Each side of the machine has a cover that the board conveyor passes through. Positions are (mm behind the midline, mm above the floor), the same on both sides.

Neighbouring covers end at -355 in front, 271 behind, 645 below, and begin again at 1252 above. Posts behind the cover have M4 threads at -344 and 260, at heights 690, 1100 and 1236; a strip along the top seam has one at (-42, 1239). The screws in the posts also earth the cover.

The conveyor's rails reach from -312 to -37 and from 835 to 905, and stick out 50 mm past the cover. Boards with parts on them reach 924. A separate plate covers any opening behind -20; it spans -20 to 140 and 675 to 952, and is held by M4 screws 12 mm in from its sides and 11 from top and bottom. The cover comes off sideways for service, once the sensor posts on the rails' ends are unscrewed. We make 600 a year.

The cover must slip off over rails that stay in place, so it is a flat sheet without flanges: 2 mm steel, 622 x 595, laser-cut and powder coated. Flat also means that one part fits both sides of the machine; only the weld nuts go on opposite faces.

It leaves 2 mm to the covers in front and behind. Six M4 screws hold it to the posts and a seventh pins the middle of the long top edge to the seam strip. The powder is masked off round the six post holes, 9 mm across on the outer face, so that the screws' 7.6 mm heads bear on bare steel and earth the sheet; a smear of grease keeps the 0.7 mm rim left round each head from rusting.

The gate is 440 x 195, from -330 to 110 and from 735 to 930. That clears the front rail by 18 mm and the tallest board by 6. The part of it behind -20 lies under the separate plate, which laps the gate's edges by at least 22 mm above, below and behind. Four weld nuts behind the sheet take that plate's screws, so it comes off alone.

The part in FreeCAD (millimetres):

```python
"""Side cover."""

import FreeCAD as App
import Part
from FreeCAD import Vector

CLEARANCE_D = {4: 4.5}


def row(count, pitch, middle=0):
    return [middle + (k - (count - 1) / 2) * pitch for k in range(count)]


SHEET = 2
HALF = 650
UPPER = 655
SIDE_SEAM = 1251
POST_YS = (-354, 270)
BOARD_GATE, COVER_GATE_END = (-330, 170, 735, 930), 110  # y and z limits of the side openings
BLANKING_PLATE = (-20, 140, 675, 952)


def oblong(u0, u1, v0, v1, radius=0):
    """A block through the sheet, within y and z limits, with its corners rounded."""
    block = Part.makeBox(SHEET, u1 - u0, v1 - v0, Vector(HALF - SHEET, u0, v0))
    if radius:
        corners = [e for e in block.Edges if e.BoundBox.XLength > SHEET / 2]
        block = block.makeFillet(radius, corners)
    return block


def grid(us, vs):
    return [(u, v) for u in us for v in vs]


def clearance(m, spots):
    """Clearance holes through the sheet at (y, z)."""
    r = CLEARANCE_D[m] / 2
    return [Part.makeCylinder(r, SHEET, Vector(HALF - SHEET, y, z), Vector(1, 0, 0)) for y, z in spots]


POST_SCREW_ZS = (690, 905, 1100, 1236, 1266, 1350)
SIDE_BOLTS = grid((POST_YS[0] + 10, POST_YS[1] - 10), POST_SCREW_ZS[:1] + POST_SCREW_ZS[2:])
SEAM_BOLTS = [(-42, z) for z in row(2, 24, SIDE_SEAM)]
BLANKING_SCREWS = grid((BLANKING_PLATE[0] + 12, BLANKING_PLATE[1] - 12), (BLANKING_PLATE[2] + 11, BLANKING_PLATE[3] - 11))


def make_side_cover():
    cover = oblong(POST_YS[0] + 1, POST_YS[1] - 1, UPPER, SIDE_SEAM - 1)
    cover = cover.cut(oblong(BOARD_GATE[0], COVER_GATE_END, *BOARD_GATE[2:], 4))
    return cover.cut(clearance(4, SIDE_BOLTS + SEAM_BOLTS + BLANKING_SCREWS))


result = make_side_cover()
Part.show(result)
```
